Two titanium tubes of a 6000 m pressure housing, 220 mm outside, face each other with their ends 328 mm apart, and this part joins them into one dry room. Each tube's mouth is bored 189 mm for a depth of 30 mm, with a lead-in that widens it to 192 mm at the end face and is 5 mm long, and seals on two O-rings of 3.53 mm cord; at each joint a clamp grips both pieces, with a rib 6 mm wide that starts 9 mm from the joint and reaches in to 214 mm diameter. The sea presses with 60 MPa all round and along the axis, a coil of cable about 70 mm across lies inside, and one part is needed a year.

Between the joints this is simply more tube, so I give it the outside diameter of its neighbours and a 188 mm bore. The hoop stress is then 2 x 60.3 x 110² / (110² - 94²) = 447 MPa. That calls for titanium grade 5, which yields at about 830.

At each end a 188.9 mm spigot, 26 mm long, enters the tube with 0.1 mm of play. Its two grooves are 2.75 mm deep, which squeezes the cord by about 20 %. Under the grooves and the clamp's rib the bore narrows to 170 mm, so 6.7 mm of wall remains below the O-rings.

The sea's end thrust of 2.3 MN passes through the flat shoulders at about 250 MPa; the clamps only hold the joint together in air. Everything is round, so it is all turned, and the spigots can be held true to each other.

The model, in build123d:

```python
"""Centre ring."""

import math
from types import SimpleNamespace
from build123d import *

GROOVE_W = 4.7
GROOVE_DEPTH = 2.75
GROOVE_AT = [7, 15.5]
SPIGOT_L = 26
SPIGOT_PLAY = 0.1
MAIN = SimpleNamespace(d=220, bore=189, room=188, length=996, flange=(230, 22), boss=(220, 46), hollow=166, screws=8, screw=6, circle=205, tap=17, ring=177.39,  # O-ring AS568-262
                       ports=[(60 * math.cos(math.radians(a)), 60 * math.sin(math.radians(a))) for a in range(0, 181, 45)] + [(0, 0)],
                       deck=-35, tray=(144, 900), t=3, side=22, tab=(80, 33), tab_holes=(25, 22), guide=14, way=(70, [(-46, 4), (46, 4)]), link=[(0, 50)], probes=[45, 865],
                       start=30, foot=[(58, 0), (58, 27), (66, 35), (66, 110), (50, 110), (50, 36)], foot_t=20, deck_screws=(59, (45, 100)))
RING_L = 328
RING_BORE = 170
RING_RELIEF = (MAIN.room, 16)  # between its spigots the ring is as thin as the tubes
BAND_W = 30
BAND_RIB = 6
BAND_DEPTH = 3
BAND_GROOVE = (BAND_W / 2 - BAND_RIB - 0.1, BAND_W / 2 + 0.2)  # its sides, from the joint


def turned(points):
    """A solid of revolution about Z from (diameter, z) points."""
    return Solid.revolve(Face(Wire.make_polygon([(d / 2, 0, z) for d, z in points])), 360, Axis.Z)


def band_groove(z, way):
    """The groove for a band's rib, beside the joint at z."""
    near, far = (z + way * side for side in BAND_GROOVE)
    return turned([(MAIN.d - 2 * BAND_DEPTH, near), (MAIN.d + 2, near), (MAIN.d + 2, far), (MAIN.d - 2 * BAND_DEPTH, far)])


def groove_root(h):
    return h.bore - SPIGOT_PLAY - 2 * GROOVE_DEPTH


def spigot(h):
    """(diameter, depth) along a spigot with its two O-ring grooves, from the shoulder."""
    d, root = h.bore - SPIGOT_PLAY, groove_root(h)
    grooves = [p for z in GROOVE_AT for p in ((d, z), (root, z), (root, z + GROOVE_W), (d, z + GROOVE_W))]
    return [(d, 0), *grooves, (d, SPIGOT_L - 1), (d - 2, SPIGOT_L)]


end, step = spigot(MAIN), [(RING_BORE, RING_RELIEF[1]), RING_RELIEF]
with BuildPart() as ring:
    add(turned([(RING_BORE, -SPIGOT_L), *[(d, -z) for d, z in end[::-1]], (MAIN.d, 0), (MAIN.d, RING_L), *[(d, RING_L + z) for d, z in end], (RING_BORE, RING_L + SPIGOT_L),
                *[(d, RING_L - z) for d, z in step], *step[::-1]]))
    add([band_groove(0, 1), band_groove(RING_L, -1)], mode=Mode.SUBTRACT)

result = ring.part
```
